Between a robot's elbow housing and its forearm's roll gear sits a fixed neck. Its rear face is the datum.

- **Elbow housing:** bore Ø98, 3 mm deep; six M4 screws from behind on Ø89, and a Ø4 dowel on the same circle, halfway between two of them.
- **Roll gear:** its outer rings form a Ø80 stack, 34 mm long, that stands 2 mm out of the neck's front end, 103 mm ahead. Twelve M3 cap screws on Ø74 pull it in from behind, through the neck. A Ø47 cover boss projects rearward from the stack.
- **Forearm:** a turning bell with a Ø110 bore surrounds the neck from 41 mm on.

Bending reaches 100 Nm at peak and roll torque 15 Nm. Gear and housing must share one axis. It is painted outside. We build 200 a year.

Everything here is round and must share an axis, so the neck is turned from 6061 tube. It keeps one outside diameter, 98 mm less 0.06 mm of play, over its 103 mm. That fits the housing's bore and leaves 6 mm to the turning bell. The rear 3 mm are masked when it is painted, since a coat of paint would fill the 0.03 mm of play on each side.

From the front, an 80.1 mm seat 32 mm deep takes the gear. An 8 mm web behind it bears the M3 heads, and its 64 mm hole clears the cover's boss.

The rear bore comes from those screws. On a 74 mm circle, with 5.5 mm heads, they need 79.5 mm, so it is 81 mm and they go straight in from behind. The 8.5 mm wall that remains just holds the M4 threads, with about 2 mm of metal inside them. For strength it is ample: 100 Nm over some 49,000 mm³ is 2 MPa. The holes are drilled from both ends.

The model, in build123d:

```python
"""Neck. z runs forward from the elbow's axis: the rear face is at z = 57, the front end at 160. The gear's own z runs backward from z = 154."""

import math
from collections import namedtuple
from build123d import *

LEAD = 0.5
SLIP = 0.03
TURNED_PLAY = 0.06
MILLED_PLAY = 0.1
PITCH = {3: 0.5, 4: 0.7, 5: 0.8, 6: 1, 8: 1.25, 10: 1.5, 12: 1.75}
CLEAR = {3: 3.4, 4: 4.5, 5: 5.5, 6: 6.6, 8: 9, 10: 11, 12: 13.5}
SNAP_RING = {25: (1.2, 24.2, 1.75), 35: (1.5, 34, 2.3), 45: (1.5, 43.8, 2.3), 55: (1.5, 53.8, 2.3)}  # lugless snap rings, type SW: thickness, groove and width, by shaft
WASHER_GAP = 1.5


class Bearing(namedtuple("Bearing", "d outside w")):
    """A ball bearing, pressed on a journal ground to k5. Its outer ring is a slip fit: bonded where it locates the shaft, free under a wave washer where it floats."""

    journal = property(lambda b: round(b.d + (0.01 if b.d > 10 else 0.006), 3))
    seat = property(lambda b: round(b.outside + SLIP, 2))


B6805 = Bearing(25, 37, 7)


class Gear(namedtuple("Gear", "outside brim_circle m spline spline_circle pitch spline_w ring_w brim_t cover_t link_t seal bearing cam bore hub rear seat grip top guard_top bite spline_screw brim_screw")):
    """A hat-type strain wave gear in its crossed roller bearing. z = 0 lies between circular spline and inner ring; the input is at +z.
    Ground pilots centre each part on the last: inner ring on circular spline, flexspline in outer ring, input cover in flexspline.
    The elliptical cam is part of the hollow input shaft; cam is its mean diameter, the bore of the flexible bearing, and wave is what its long axis has more."""

    spline_count, brim_count, pilot, gap, lip, ratio = 16, 12, 3, 3, 1.5, 51
    recess = property(lambda g: round(g.outside + MILLED_PLAY, 2))
    spline_recess = property(lambda g: round(g.spline + SLIP, 2))
    output_face = property(lambda g: g.pilot - g.spline_w)
    input_face = property(lambda g: g.output_face + g.gap)
    brim = property(lambda g: g.ring_w + 1)
    cover = property(lambda g: g.brim + g.brim_t)
    floor = property(lambda g: g.cover + g.cover_t)
    heads = property(lambda g: g.floor + g.link_t)
    sunk = property(lambda g: g.spline_screw - g.spline_w - g.bite)
    race_thread = property(lambda g: g.brim_screw - g.heads + g.brim + 2)
    nose = property(lambda g: -g.spline_w - g.bearing.w)
    tip = property(lambda g: g.nose - NOSE_L)
    snap_z = property(lambda g: g.nose - SNAP_RING[g.bearing.d][0])
    wave = property(lambda g: round(g.pitch / (g.ratio - 1), 2))
    cam_ends = property(lambda g: (2 - g.spline_w, -3))
    brim_pilot = property(lambda g: g.brim_circle - g.m - 2)
    cover_pilot = property(lambda g: g.brim_circle - 2 * g.m - 2)
    cover_lip = property(lambda g: g.rear + g.bearing.w + WASHER_GAP)
    key_z = property(lambda g: g.seat + min(g.grip, 14) / 2)
    window = property(lambda g: g.brim_circle - CLEAR[g.m] - 7)
    ring_boss = property(lambda g: g.outside + 16)
    guard = property(lambda g: g.bore - 3)


G4 = Gear(80, 74, 3, 60, 54, 43, 12, 16, 4, 5, 8, 72, B6805, 30, 16, 23, 21, 142, 18.5, 162, None, 5, 25, 25)
NOSE_L = 4
CASE_FRONT = 60
NECK_D = 98
GEAR4_Z = 154
NECK_CIRCLE = 89
NECK_BORE = 81
ADD, CUT = Mode.ADD, Mode.SUBTRACT


def polar(r, turn):
    return r * math.cos(math.radians(turn)), r * math.sin(math.radians(turn))


def circle(d, count, start=0):
    return [polar(d / 2, start + 360 * k / count) for k in range(count)]


def outline(points, plane=Plane.XY):
    """A face through corners (x, y), or (x, y, radius) where they are rounded."""
    at, spans = [Vector(*p[:2]) for p in points], []
    for k, p in enumerate(points):
        a, b = (at[k - 1] - at[k]).normalized(), (at[(k + 1) % len(at)] - at[k]).normalized()
        r, half = p[2] if len(p) > 2 else 0, math.radians(a.get_angle(b)) / 2
        back = r / math.tan(half)
        spans.append((at[k] + a * back, at[k] + (a + b).normalized() * (r / math.sin(half) - r) if r else None, at[k] + b * back))
    edges = []
    for (a, mid, b), (following, *_) in zip(spans, spans[1:] + spans[:1]):
        edges += [Edge.make_three_point_arc(a, mid, b)] if mid is not None else []
        edges += [Edge.make_line(b, following)] if (b - following).length > 1e-5 else []
    return plane * Face(Wire(edges))


def revolved(points, mode=ADD, plane=Plane.XY, at=(0, 0)):
    """Turns a profile of (r, z) about the plane's normal."""
    origin = plane.from_local_coords((*at, 0))
    return revolve(outline(points, Plane(origin, plane.x_dir, -plane.y_dir)), Axis(origin, plane.z_dir), mode=mode)


def turned(z0, outside, inside=(), lead=LEAD, plane=Plane.XY):
    """A turned shape from z0 on. outside and inside are steps (diameter, z at which it ends). Outer edges are chamfered."""
    side = lambda steps: [(d / 2, z) for (d, z1), (_, z_from) in zip(steps, [(0, z0), *steps]) for z in (z_from, z1)]
    at = [Vector(*p) for p in side(list(outside)) + side(list(inside) or [(0, outside[-1][1])])[::-1]]
    points = []
    for k, p in enumerate(at):
        a, b = p - at[k - 1], at[(k + 1) % len(at)] - p
        c = min(lead, a.length / 3, b.length / 3)
        points += [p - a.normalized() * c, p + b.normalized() * c] if p.X > 0 and a.cross(b).Z > 0 and c > 0.15 else [p]
    return revolved([(p.X, p.Y) for p in points], ADD, plane)


def spots(points, z=0, down=False, plane=Plane.XY):
    """Places on a face at height z. Their z points out of the face: up, or down."""
    return [plane.location * Pos(x, y, z) * Rot(180 * down, 0, 0) for x, y in points]


def sunk(places, profile):
    tool = Solid.revolve(outline([(0, 0), *profile, (0, profile[-1][1])], Plane.XZ), 360, Axis.Z)
    add([place * tool for place in places], mode=CUT)


def drill(places, *steps):
    """Holes in steps of (diameter, depth)."""
    sunk(places, [(d / 2, -z) for (d, z1), (_, z0) in zip(steps, [(0, 0), *steps]) for z in (z0, z1)])


def tap(places, m, bite, pitch=None):
    """Blind threads for screws that go in by bite."""
    pitch = pitch or PITCH[m]
    drill(places, (m, bite + 1.5 * pitch), (round(m - pitch + 0.001, 1), bite + 3.5 * pitch))


def brim_screws(g):
    return circle(g.brim_circle, g.brim_count, 180 / g.brim_count)


NECK_SCREWS = circle(NECK_CIRCLE, 6)
NECK_PIN = polar(NECK_CIRCLE / 2, 30)
NECK_Z0 = CASE_FRONT - G4.pilot
NECK_Z1 = GEAR4_Z - G4.input_face

with BuildPart() as neck:
    turned(NECK_Z0, [(NECK_D - TURNED_PLAY, NECK_Z1)], [(NECK_BORE, GEAR4_Z - G4.heads), (G4.brim_circle - 10, GEAR4_Z - G4.floor), (G4.recess, NECK_Z1)])
    drill(spots(brim_screws(G4), GEAR4_Z - G4.floor), (CLEAR[G4.m], G4.link_t))
    tap(spots(NECK_SCREWS, NECK_Z0, True), 4, 7)
    drill(spots([NECK_PIN], NECK_Z0, True), (4, 8))

result = neck.part
```
